A pipette's actuator pushes on a bar that carries eight pistons, and this rod links the two. Heights count from the bar's top face. The actuator's 3 mm screw end presses on the rod at 54.1 with up to 20 N and drives it 21 mm down. A spring 7 mm outside and 5.8 mm inside stands at 8.1 and must lift the rod by a face at 51.6, with 5.1 to 8.6 N.

Both lie in a hollow stem, bored 7.5 mm above the spring's seat and 4.8 mm below it. The rod is dropped in from above, and then the bar slides on sideways. The bar has a T-slot: a gap 2.2 mm wide through its top 1.3 mm, and below it a room 4.4 mm wide and 1.65 high. A rubber ring, 2 mm bore and 1.2 mm cord, lies on the bar to take up play. 10,000 a year.

The assembly sets the order of diameters: the foot must drop through 4.8 mm and the head must stay in 7.5 mm. So the shank and foot are 4.2 mm across and the head 7.2 mm, 2.5 mm thick, which slides in the bore and catches the spring.

At the bar a 2 mm neck passes the slot, and a foot 1.6 mm thick sits in the room below. The shoulder stands 0.9 mm above the bar, so the 1.2 mm ring is squeezed by a quarter and pulls the foot up against the slot without play.

PEI carries the standing spring load with little creep. The neck sees 20 / 3.14 = 6.4 MPa at the actuator's full push. As a pin-ended strut 57 mm long the shank buckles at about 139 N, seven times the load, so steel isn't needed. It is moulded, with the mould split along the axis.

CAD program (CadQuery, mm):

```python
"""Pushrod, upright along z. The bar's top face is at SOCKET_Z = 40.86, not at zero."""

import cadquery as cq

STROKE = 16
BLOW_OUT = 5
TRAVEL = STROKE + BLOW_OUT
OVERTRAVEL = 0.5  # left to the pistons beyond both stops of the actuator, which finds its zero on the upper one
HEAD_WALL = 1.5
FLANGE_Z = HEAD_WALL + 0.06
CUP_H = 9
PUSHBAR_Z = FLANGE_Z + CUP_H + TRAVEL + OVERTRAVEL
PUSHBAR_H = 5.8
PUSHBAR_WALL = 1.3
SOCKET_H = 3
SOCKET_Z, JOINT_GAP = PUSHBAR_Z + PUSHBAR_H + SOCKET_H, 0.9
PUSHROD_D, PUSHROD_NECK_D, PUSHROD_TOP, PUSHROD_HEAD = 4.2, 2, 95, (7.2, 2.5)


def turned(*outline):
    """A body of revolution about z, from (radius, height) points."""
    return cq.Workplane("XZ").polyline(outline).close().revolve(360, (0, 0, 0), (0, 1, 0))


r, neck, (head_d, head_h), foot = PUSHROD_D / 2, PUSHROD_NECK_D / 2, PUSHROD_HEAD, SOCKET_Z - PUSHBAR_WALL

result = turned(
    (0, foot - 1.6),
    (r, foot - 1.6),
    (r, foot),
    (neck, foot),
    (neck, SOCKET_Z + JOINT_GAP),
    (r, SOCKET_Z + JOINT_GAP),
    (r, PUSHROD_TOP - head_h),
    (head_d / 2, PUSHROD_TOP - head_h),
    (head_d / 2, PUSHROD_TOP),
    (0, PUSHROD_TOP),
)
```
